A 9 mm cable climbs a robot's wheel fork inside a 12 mm slot and turns up through a 34 mm hole on the steering axis; this part keeps stones carried round by the tyre away from it. From the point where the steering axis meets the fork's flat underside, the leg's inner face is 60 mm inboard, the inside bend between them has a 12 mm radius, and the slot ends 26 mm down the leg. The underside has two M4 threads, 27 mm before and behind the axis, and the flush heads of four M6 countersunk screws on a 52 mm circle. The tyre, 70 mm wide and centred on the axis, runs 10 mm below the underside; everything turns together in steering, in rain and grit, and 240 are needed a year.

With only 10 mm above the tyre, the guard has to be thin and hard, so I cut it from 1.52 mm steel sheet. It leaves 8.5 mm to the tread, and about 9 under the screw heads, since the 200 mm tyre curves away before and behind the axis.

A strip 24 mm wide covers the 12 mm slot with 6 mm to spare on each side. Two 45 degree bends take it across the fork's inside radius, and it ends 30 mm down the leg, 4 past the slot. Between the bends it stands up to 5 mm off the fork and is open at both edges: bigger stones stay out, but smaller ones and grit can get in to the cable. So as drawn it does not keep all stones off. A single 90 degree bend with a 13 mm outside radius must replace the two: in the fork's 12 mm radius it leaves (13 - 12) x (1.41 - 1) = 0.4 mm, which only fine grit can pass.

Round the steering axis it widens to 66 mm, which covers the 34 mm hole and makes two ears. An M4 screw in each, 27 mm off the axis, stands well outside that hole. Powder coating keeps rust off.

The model, in FreeCAD:

```python
"""Lead guard. Covers the fork's slot and pilot hole on the tyre's side, so that the wheel's lead lies on steel and no stone over 5 mm that the tread carries round can strike it.
The origin is on the ground, on the steering axis: the fork's underside is at z = 210, and y points outboard."""

import math
import FreeCAD as App
import Part
from FreeCAD import Vector

THIN = 1.52
FORK_T = 7.94
SKIN_R = 2.0
CLEAR = {3: 3.4, 4: 4.5, 5: 5.5, 6: 6.6, 8: 9.0}
FORK_Z = 210
FORK_Y = -60
FORK_TOP = FORK_Z + FORK_T
FORK_PILOT = 34
FORK_SLOT_Z = 184
GUARD_SCREWS, GUARD_CORNER = [(-27, 0), (27, 0)], 14


def path(points):
    """A closed wire through corners (x, y) or (x, y, radius)."""
    corners, edges, stops = [Vector(p[0], p[1], 0) for p in points], [], []
    for k, (p, at) in enumerate(zip(points, corners)):
        if len(p) < 3 or not p[2]:
            stops.append((at, None, at))
            continue
        a, b = (corners[k - 1] - at).normalize(), (corners[(k + 1) % len(points)] - at).normalize()
        half = a.getAngle(b) / 2
        stops.append((at + a * (p[2] / math.tan(half)), at + (a + b).normalize() * (p[2] / math.sin(half) - p[2]), at + b * (p[2] / math.tan(half))))
    for k, (start, middle, end) in enumerate(stops):
        if middle is not None:
            edges.append(Part.Arc(start, middle, end).toShape())
        onward = stops[(k + 1) % len(stops)][0]
        if (onward - end).Length > 1e-6:
            edges.append(Part.LineSegment(end, onward).toShape())
    return Part.Wire(edges)


def outline(points):
    """The face inside those corners."""
    return Part.Face(path(points))


def mirrored(half):
    """A whole outline from its half at x >= 0."""
    return [*half, *[(-p[0], *p[1:]) for p in reversed(half) if p[0]]]


def fold(points, t, r):
    """The section of a folded sheet: one of its faces runs through the points, the metal lies on their left."""
    at = [Vector(p[0], p[1], 0) for p in points]
    ways = [(b - a).normalize() for a, b in zip(at, at[1:])]
    near, far = [], []
    for k, p in enumerate(at):
        a, b = ways[max(k - 1, 0)], ways[min(k, len(ways) - 1)]
        q = p + Vector(-a.y - b.y, a.x + b.x, 0) * (t / (1 + a.dot(b)))
        turn = a.cross(b).z
        near.append((p.x, p.y, 0 if abs(turn) < 1e-9 else r + t * (turn > 0)))
        far.append((q.x, q.y, 0 if abs(turn) < 1e-9 else r + t * (turn < 0)))
    return near + far[::-1]


line = [(FORK_PILOT / 2 + 3, FORK_Z), (FORK_Y + GUARD_CORNER, FORK_Z), (FORK_Y, FORK_Z - GUARD_CORNER), (FORK_Y, FORK_SLOT_Z - 4)]
ear = GUARD_SCREWS[1][0] + 6

# The section's x runs along y, and its y along z
section = outline(fold(line, THIN, SKIN_R))
section.Placement = App.Placement(Vector(-ear, 0, 0), App.Rotation(Vector(1, 1, 1), 120))
sheet = section.extrude(Vector(2 * ear, 0, 0))

plan = outline(mirrored([(12, FORK_Y - 5), (12, -20, 6), (ear, -6, 5), (ear, 6, 5), (12, FORK_PILOT / 2 + 3, 5)]))
guard = sheet.common(plan.extrude(Vector(0, 0, FORK_TOP)))

for x, y in GUARD_SCREWS:
    guard = guard.cut(Part.makeCylinder(CLEAR[4] / 2, THIN, Vector(x, y, FORK_Z - THIN)))

result = guard.removeSplitter()
Part.show(result)
```
